- Joins two plates of a turning carriage and surrounds the rope capstan that runs between them, with a bearing in each plate.
- Datum: capstan axis and the lower plate's top. The upper plate is at 28. "In" is towards the main axis, 74 mm away.
- Both plates have holes for two M4 screws, 12 mm out and 33 apart, and two 4 mm dowels, 6 mm in and 34 apart.
- Capstan: 25.2 mm across its rope. The rope leaves inward.
- The capstan's set screw, at height 6, and its rope ball, at 18.5, must be reached from outside.
- A drum's rim sweeps past, 27.5 mm in from the capstan axis.
- Loads: rope 200 N sideways at 18.5; about 1.2 kg hangs from the lower plate, 62 mm off.
- Room air, 300 a year.

The capstan runs true only if the two plates' bearings stay in line. So one solid block sets their distance, 28 mm, and the dowels set their position.

Seen from above it is a horseshoe. The pocket is 27 mm wide and open inward for the rope, with 0.9 mm of room beside the wound capstan. The legs are 7.5 mm thick, enough to hold the dowels. They end 12 mm in from the capstan's axis, well short of the drum.

Through the outer wall I cut a port 23 mm wide, from 3.5 to 23.5 mm in height. A key reaches the set screw through it, and a finger can press the rope's ball home. Long M4 screws pass from the lower plate through the block into the upper one and clamp all three.

Aluminium 6061 keeps the turning mass down. The outline and holes are milled first, so that all holes share one set-up, then the second face, then the port from the side.

CAD program (CadQuery, mm):

```python
"""Carriage block."""

import cadquery as cq

CLEARANCE = {3: 3.4, 4: 4.5, 6: 6.6}
PIN_TIGHT = 3.98
Z_CARRIAGE = 178
Z_BLOCK = 150
FRAME_R = 1.5
BLOCK_IN = 12
BLOCK_OUT = 22
BLOCK_W = 42
BLOCK_POCKET = 27
BLOCK_H = Z_CARRIAGE - Z_BLOCK
PORT_W = 23
PORT_H = 20
PORT_R = 3.2
PORT_Z = 13.5

BLOCK_SCREWS, BLOCK_DOWELS = [(12, -16.5), (12, 16.5)], [(-6, -17), (-6, 17)]

port = (
    cq.Workplane("YZ", origin=(0, 0, PORT_Z))
    .rect(PORT_W, PORT_H)
    .extrude(BLOCK_OUT)
    .edges("|X")
    .fillet(PORT_R)
)

block = (
    cq.Workplane("XY")
    .pushPoints([((BLOCK_OUT - BLOCK_IN) / 2, 0)])
    .rect(BLOCK_IN + BLOCK_OUT, BLOCK_W)
    .extrude(BLOCK_H)
    .pushPoints([(-BLOCK_IN, 0)])
    .slot2D(2 * BLOCK_IN + BLOCK_POCKET, BLOCK_POCKET)
    .cutThruAll()
    .edges("|Z and (<X or >X)")
    .fillet(FRAME_R)
    .cut(port)
    .pushPoints(BLOCK_SCREWS)
    .circle(CLEARANCE[4] / 2)
    .cutThruAll()
    .pushPoints(BLOCK_DOWELS)
    .circle(PIN_TIGHT / 2)
    .cutThruAll()
)

result = block
```
